Each arm of a drone carries a potted motor controller in the open, and this cover shields it from dirt and knocks. It sits on a flat aluminium seat 102 mm long and 47 mm wide, with M2.5 threads 15 and 87 mm from the inboard end, 20.5 mm either side of the centreline. The controller, 56 × 30 mm, is centred 70 mm from that end; a plug 21 mm wide on top of it reaches 23.7 mm above the seat. Three 3 mm motor leads leave the outboard end side by side, 3.4 mm apart and centred 10 mm up. They stay connected while the cover is lifted off. The supply and signal leads come up through a 24 × 17 mm slot in the seat, centred 20 mm from the inboard end. The motor starts 1 mm beyond the outboard end, so nothing may overhang the seat there. The propeller passes overhead, so keep below 40 mm. Outdoor use, −20 to 50 °C; 360 a year.

The plug sets the height. With a 1.6 mm roof at 26.5 mm, it has 1.2 mm to spare, and the cover stays well under the propeller. Both ends slope, and the upper edges are rounded to 6 mm.

I print it in PA12. The ribs on its sides would need a costly mould with slides, while printing forms them in one go.

The foot is 2.5 mm thick where the four M2.5 screws bear. Each screw sits at the bottom of a 5.6 mm well with its own 1.5 mm wall, so the wells do not open into the controller's space.

The leads take up 9.8 mm, so the outboard end has a notch 13 mm wide and 12.2 mm high. It is open at the bottom, and the cover lifts straight off without unplugging the motor. About 135 mm² stays open round the leads, so some dust and spray still get in; the controller's potting has to keep them out of its circuits. Three low ribs along each side stiffen the thin walls.

CAD program (FreeCAD, mm):

```python
"""ESC cover. x runs outboard from the seat's inboard end; z counts from the arm's axis, so the seat lies at z = 17.5."""

import FreeCAD as App
import Part
from FreeCAD import Vector

CLEAR = {2.5: 2.9, 3: 3.4, 4: 4.5, 6: 6.6}  # clearance holes
CRADLE_FROM, CRADLE_TO = 477, 579
CRADLE_Y = 23.5
CRADLE_TOP = 17.5
POD_SCREW_Y = 20.5
LID_SS, LID_TOP, LID_EAVE, LID_YS, LID_SLOPE, LID_WALL, LID_FOOT = (492, 564), 44, 36, (21.5, 20, 14.5), 13, 1.6, 2.5
LID_RIBS, LID_BLEND = (24, 28, 32), 6
PHASE_Z = 27.5
PHASE_NOTCH = 13


def mirrored(half):
    """A closed outline from its half on the +x side."""
    return [*half, *[(-x, y) for x, y in reversed(half) if x]]


def prism(points, way):
    return Part.Face(Part.makePolygon([*points, points[0]])).extrude(way)


def rod(at, d, length):
    return Part.makeCylinder(d / 2, length, Vector(*at))


def slab(xs, ys, zs):
    return Part.makeBox(*[abs(b - a) for a, b in (xs, ys, zs)], Vector(min(xs), min(ys), min(zs)))


def lid_body(wall):
    foot, eave, top = [y - wall for y in LID_YS]
    length, low, high = CRADLE_TO - CRADLE_FROM, CRADLE_TOP, LID_TOP - wall
    across = mirrored([(foot, low), (eave, LID_EAVE - wall / 2), (top + wall / 2, high)])
    along = [(wall, low), (length - wall, low), (length - wall, LID_EAVE - wall), (length - LID_SLOPE - wall / 2, high),
             (LID_SLOPE + wall / 2, high), (wall, LID_EAVE - wall)]
    body = prism([Vector(0, y, z) for y, z in across], Vector(length, 0, 0))
    body = body.common(prism([Vector(x, -CRADLE_Y, z) for x, z in along], Vector(0, 2 * CRADLE_Y, 0))).removeSplitter()
    return body.makeFillet(LID_BLEND - wall, [e for e in body.Edges if e.CenterOfMass.z > LID_EAVE - wall - 0.5])


length, low = CRADLE_TO - CRADLE_FROM, CRADLE_TOP
screws = [(s - CRADLE_FROM, side * POD_SCREW_Y) for s in LID_SS for side in (1, -1)]

room = lid_body(LID_WALL)
for x, y in screws:
    room = room.cut(rod((x, y, low), 8.6, LID_TOP))

slabs = [slab((0, length), (-CRADLE_Y, CRADLE_Y), (low, low + LID_FOOT))]
for z in LID_RIBS:
    y = LID_YS[0] + (LID_YS[1] - LID_YS[0]) * (z - low) / (LID_EAVE - low) + 0.7
    slabs.append(slab((screws[0][0] + 6, screws[-1][0] - 6), (-y, y), (z - 0.6, z + 0.6)))
cover = lid_body(0).multiFuse(slabs).removeSplitter()
cover = cover.cut(room)
for x, y in screws:
    cover = cover.cut(rod((x, y, low), CLEAR[2.5], LID_TOP))
    cover = cover.cut(rod((x, y, low + LID_FOOT), 5.6, LID_TOP))

# open below, so that the cover lifts off the phase leads
rise = PHASE_Z + 2.2 - low
notch = slab((length - 2 * LID_WALL, length), (-PHASE_NOTCH / 2, PHASE_NOTCH / 2), (low - rise, low + rise))
notch = notch.makeFillet(2, [e for e in notch.Edges if e.BoundBox.XLength > LID_WALL])
cover = cover.cut(notch)

result = cover
Part.show(result)
```
